We need a lid for the round service opening at a robot arm's elbow, 600 a year. The arm is hired out, so the lid will meet door frames and coolant mist (IP54), and technicians will take it off with a hex key.

The opening is 76 mm across, in a flat machined face on a round end 105 mm across. Four M3 threads, 7 mm deep and open behind, lie on an 86 mm circle at 45° to the link's length. A foam ring, 3 mm thick when free, lies on the face. It must be squeezed to 2 mm, and a heavy hand on the screws must not crush it further. The wiring behind stays below the face. People work right beside this joint, so leave them nothing sharp to touch.

A shallow dome sheds knocks and lets a sleeve slide off. I mould it in grey PC-ABS, 103 across and 17 high, with 2.5 mm walls. It stays 1 mm inside the link's round end.

Four feet, 7 across and 2 high, pass through the foam and stand on the link. They take the screws' force, so the foam stays at 2 mm.

The screws sit in wells 6.5 wide at the bottom, which keeps their heads below the dome. The well's floor is 2.5 thick. With a sealing washer of 0.5, an M3 × 12 reaches 7 mm into the link, the thread's whole length. The wells' walls are about 2 mm and join the shell. Toward the flank, well and shell are one solid piece, 4 to 5 mm thick over most of its height, so the flank may show a slight sink mark beside each screw.

Wells and feet have one degree of draft and the flank leans inward, so the part leaves a plain two-part mould. A nearly upright land, 1.5 high at the foot of the flank, takes the gate.

Plain, the lid would have sharp edges within reach of a hand: the mouths of the four wells, 6.9 across, and the lower edge of the flank. So both have a radius of 0.5. The lower one takes 0.5 of the land, which keeps 1 mm for the gate. The mould parts where that radius meets the land, so it makes no undercut.

The model, in FreeCAD:

```python
"""Elbow link cover. z = 0 is the shell's underside, 2 mm above the link's face; the feet stand on that face at z = -2, and the dome looks toward +z."""

import math
import FreeCAD as App
import Part
from FreeCAD import Vector

CAP_GAP = 2
COVER_FOOT = 7  # under each screw of a round cover
TOUCH = 0.5  # radius of a cover's edges within reach of a hand
CLEAR = {2.5: 2.9, 3: 3.4, 4: 4.5, 5: 5.5, 6: 6.6, 8: 9, 10: 11}


class Module:
    """The sizes of a module that its link cover needs. cover: how far across, and how high."""

    def __init__(self, cover, cover_circle, cap_wall):
        self.cover, self.cover_circle, self.cap_wall = cover, cover_circle, cap_wall


ELBOW = Module(cover=(103, 17), cover_circle=86, cap_wall=2.5)


def polar(r, angle):
    return r * math.cos(math.radians(angle)), r * math.sin(math.radians(angle))


def ring_of(circle, count, start=0):
    return [polar(circle / 2, start + 360 * k / count) for k in range(count)]


def line(a, b):
    return Part.LineSegment(a, b).toShape()


def arc(centre, a, b):
    """The short arc from a to b about centre."""
    middle = (a - centre) + (b - centre)
    middle.normalize()
    return Part.Arc(a, centre + middle * (a - centre).Length, b).toShape()


def lug(spot, wide, reach, z0, z1, taper=0):
    """A round at spot, drawn out by reach away from the z axis."""
    out = Vector(spot[0], spot[1], 0)
    out.normalize()
    side = Vector(-out.y, out.x, 0)
    outlines = []
    for z, r in ((z0, wide / 2), (z1, wide / 2 - (z1 - z0) * math.tan(math.radians(taper)))):
        a = Vector(spot[0], spot[1], z)
        b = a + out * reach
        outlines.append(Part.Wire([
            line(a - side * r, b - side * r),
            Part.Arc(b - side * r, b + out * r, b + side * r).toShape(),
            line(b + side * r, a + side * r),
            Part.Arc(a + side * r, a - out * r, a - side * r).toShape(),
        ]))
    return Part.makeLoft(outlines, True, True)


def cover_holes(m):
    return ring_of(m.cover_circle, 4, 45)


def drafted(spot, d, z0, z1, draft=0.6):
    """A round that has diameter d at z0 and widens toward z1."""
    high = abs(z1 - z0)
    return Part.makeCone(d / 2, d / 2 + high * math.tan(math.radians(draft)), high,
                         Vector(spot[0], spot[1], z0), Vector(0, 0, math.copysign(1, z1 - z0)))


def cover_dome(m, wall=0):
    across, high = m.cover
    top = Vector(0, 0, high - wall)
    foot = Vector(across / 2 - wall, 0, 0)
    edge = Vector(across / 2 - wall - 0.12 * (0.8 * high - wall), 0, 0.8 * high - wall)
    land = Vector(across / 2 - wall - 0.03, 0, 1.5)  # where the gate is cut off

    # the crown's arc is level at the top and runs through edge
    drop = top.z - edge.z
    crown = (edge.x ** 2 + drop ** 2) / (2 * drop)
    centre = top - Vector(0, 0, crown)

    # the round between flank and crown touches both from inside
    r = 0.4 * high - wall
    up = edge - land
    up.normalize()
    inward = Vector(-up.z, 0, up.x)
    start = land + inward * r - centre
    along = start.dot(up)
    t = -along + math.sqrt(along ** 2 - start.dot(start) + (crown - r) ** 2)
    flank_end = land + up * t
    round_centre = flank_end + inward * r
    crown_end = centre + (round_centre - centre) * (crown / (crown - r))

    origin = Vector(0, 0, 0)
    if wall:
        profile = [line(top, origin), line(origin, foot), line(foot, land)]
    else:
        # the flank's lower edge; the mould parts at its top
        rise = land - foot
        rise.normalize()
        cut_back = TOUCH / math.tan(math.acos(-rise.x) / 2)
        a = foot - Vector(cut_back, 0, 0)
        b = foot + rise * cut_back
        profile = [line(top, origin), line(origin, a), arc(a + Vector(0, 0, TOUCH), a, b), line(b, land)]
    profile += [line(land, flank_end), arc(round_centre, flank_end, crown_end), arc(centre, crown_end, top)]
    return Part.Face(Part.Wire(profile)).revolve(origin, Vector(0, 0, 1), 360)


m = ELBOW
holes = cover_holes(m)

cavity = cover_dome(m, m.cap_wall).cut([lug(p, 10.5, m.cap_wall, -1, m.cover[1], -1) for p in holes])
cover = cover_dome(m).cut(cavity)
cover = cover.fuse([drafted(p, COVER_FOOT, -CAP_GAP, 0, 1) for p in holes]).removeSplitter()
wells = [drafted(p, 6.5, m.cap_wall, m.cover[1], 1) for p in holes]
cover = cover.cut(wells + [drafted(p, CLEAR[3], m.cap_wall, -CAP_GAP) for p in holes]).removeSplitter()

# the mouths of the wells: high up, and within 4 mm of a screw's axis
mouths = []
for e in cover.Edges:
    middle = e.valueAt((e.FirstParameter + e.LastParameter) / 2)
    if middle.z > 0.7 * m.cover[1] and min(math.hypot(middle.x - x, middle.y - y) for x, y in holes) < 4:
        mouths.append(e)

result = cover.makeFillet(TOUCH, mouths)
Part.show(result)
```
